- Keeps a soft air-filled finger from swelling, so that it curls. 18,000 a year.
- Datum: the ring's own mid-plane, z from the steel strip in the finger's floor, about which everything turns.
- The silicone it surrounds is 15.2 mm wide, from z -0.1 to 12.6, with 4.5 mm shoulders and 1.5 mm lower corners. Between the rings it stands out further, by 0.3 mm at the sides and 0.6 at crown and floor, so that each ring sits in a groove. It is flattened to let the ring pass, and bulges at both sides of it under pressure.
- Identical neighbours stand at 4.3 mm pitch. In use they turn up to 6.4 degrees against each other. With no hand in the glove the row must stop itself at about 8 degrees, against 0.22 N m.
- A foam pad lies against its underside at z -1.7.
- Air pressure: up to 320 kPa.
- The next finger is 21 mm away; stay within 20 mm.

At 18,000 a year a small injection mould pays, and glass-filled PA6 gives a stiff ring in little space.

Each flank carries 0.32 x 15.2 x 4.3 / 2 = 10.5 N, about 4 MPa. Bending matters more, so the crown is 1.3 mm against 1.1 at the flanks, and the flat bar under the strip is 1.6. The ring is 2.4 mm long on the crown, which leaves silicone free to stretch there, and widens to 3.2 low on the flanks, where the finger lengthens less. Feet bring the width to 18 mm.

The stop is built into the bar. A lip 6 mm wide and 0.8 high makes it 4.06 mm long, so the gap to the next ring is 0.24 mm. At 1.7 mm below the strip that closes at 8 degrees. The lips then press with 220 / 1.7 = 130 N, about 27 MPa on average and more at their lower edges.

The bore's edges are chamfered by 0.35 mm, where the silicone bulges over them. Both halves are alike about the mid-plane, where the mould parts.

CAD program (CadQuery, mm):

```python
"""Constraint ring."""

import math
import cadquery as cq

WIDTH = 18  # over the feet of the rings
PITCH = 4.3
HOOP_L, HOOP_T, HOOP_CROWN, HOOP_EDGE = 2.4, 1.1, 1.3, 0.5  # a ring's length on the crown, its thickness at flanks and crown, and the radius of its edges
BORE_EDGE = 0.35
FOOT_L, FOOT_TOP, FOOT_EDGE, FOOT_CORNER = 3.2, 2.2, 0.3, 0.7
FLARE = (1.7, 7.8)  # between these heights its flanks widen to the feet
BAR_T, BAR_L = 1.6, 2  # the thickness of the bar under the strip, and the length to which it narrows at the bottom
STOP_ANGLE, STOP_W, STOP_H = 8, 6, 0.8  # the curl stop: lips on the bars meet when a ring has turned so far against the next
BODY_W, BODY_TOP, BODY_R, BODY_FOOT_R = 15.2, 12.6, 4.5, 1.5  # the silicone in the grooves, where the rings sit
SIDE_LAND = 0.3  # the silicone between the rings stands out so far at the sides; the feet begin there
STRIP_T = 0.2
FLOOR = STRIP_T / 2
RING_LOW = -FLOOR - BAR_T
RING_TOP = BODY_TOP + HOOP_CROWN
STOP_L = PITCH + RING_LOW * math.tan(math.radians(STOP_ANGLE))
PORT_Z = 7  # a height inside the bore, from which rims() tells inner walls from outer ones


def arch(width, low, top, shoulder):
    """A flat-floored block with round shoulders, along the finger."""
    return (
        cq.Workplane("XY", origin=(0, 0, low))
        .box(2 * FOOT_L, width, top - low, centered=(True, True, False))
        .edges("|X").edges(">Z").fillet(shoulder)
    )


def rims(band, bore):
    """The edges round both ends of a band, in its bore or outside."""
    port = cq.Vector(0, 0, PORT_Z)
    walls = [face for face in band.faces().vals() if abs(face.normalAt().x) < 0.1 and (face.normalAt().dot(port - face.Center()) > 0) == bore]
    edges = [edge for face in walls for edge in face.Edges() if abs(edge.tangentAt().x) < 0.5 and abs(edge.Center().x) > HOOP_L / 4]
    return band.newObject(edges)


def hoop(bore_edge):
    """A ring without its feet, its lips and its round edges."""
    outside = arch(BODY_W + 2 * HOOP_T, RING_LOW, RING_TOP, BODY_R + HOOP_CROWN).edges("|X").edges("<Z").chamfer(FOOT_CORNER)
    bore = arch(BODY_W, -FLOOR, BODY_TOP, BODY_R).edges("|X").edges("<Z").fillet(BODY_FOOT_R)
    half = [(BAR_L / 2, RING_LOW), (FOOT_L / 2, RING_LOW + FOOT_CORNER + STOP_H / 2), (FOOT_L / 2, FLARE[0]), (HOOP_L / 2, FLARE[1]), (HOOP_L / 2, RING_TOP + 1)]
    flanks = (
        cq.Workplane("XZ", origin=(0, WIDTH / 2, 0))
        .polyline(half + [(-x, z) for x, z in half[::-1]]).close()
        .extrude(WIDTH)
    )
    band = outside.cut(bore).intersect(flanks)
    return rims(band, bore=True).chamfer(bore_edge)


def make_ring():
    ring = rims(hoop(BORE_EDGE), bore=False).fillet(HOOP_EDGE)
    foot_t = (WIDTH - BODY_W) / 2 - SIDE_LAND
    foot = (
        cq.Workplane("XY")
        .box(FOOT_L + 0.1, foot_t, FOOT_TOP - RING_LOW - FOOT_CORNER, centered=(True, True, False))
        .edges("|Y").fillet(FOOT_EDGE)
    )
    for side in (-1, 1):
        ring = ring.union(foot.translate((0, side * (WIDTH - foot_t) / 2, RING_LOW + FOOT_CORNER + 0.1)))
    lips = cq.Workplane("XY", origin=(0, 0, RING_LOW + STOP_H / 2)).box(STOP_L, STOP_W, STOP_H)  # the lips of the curl stop
    return ring.union(lips)


result = make_ring()
```
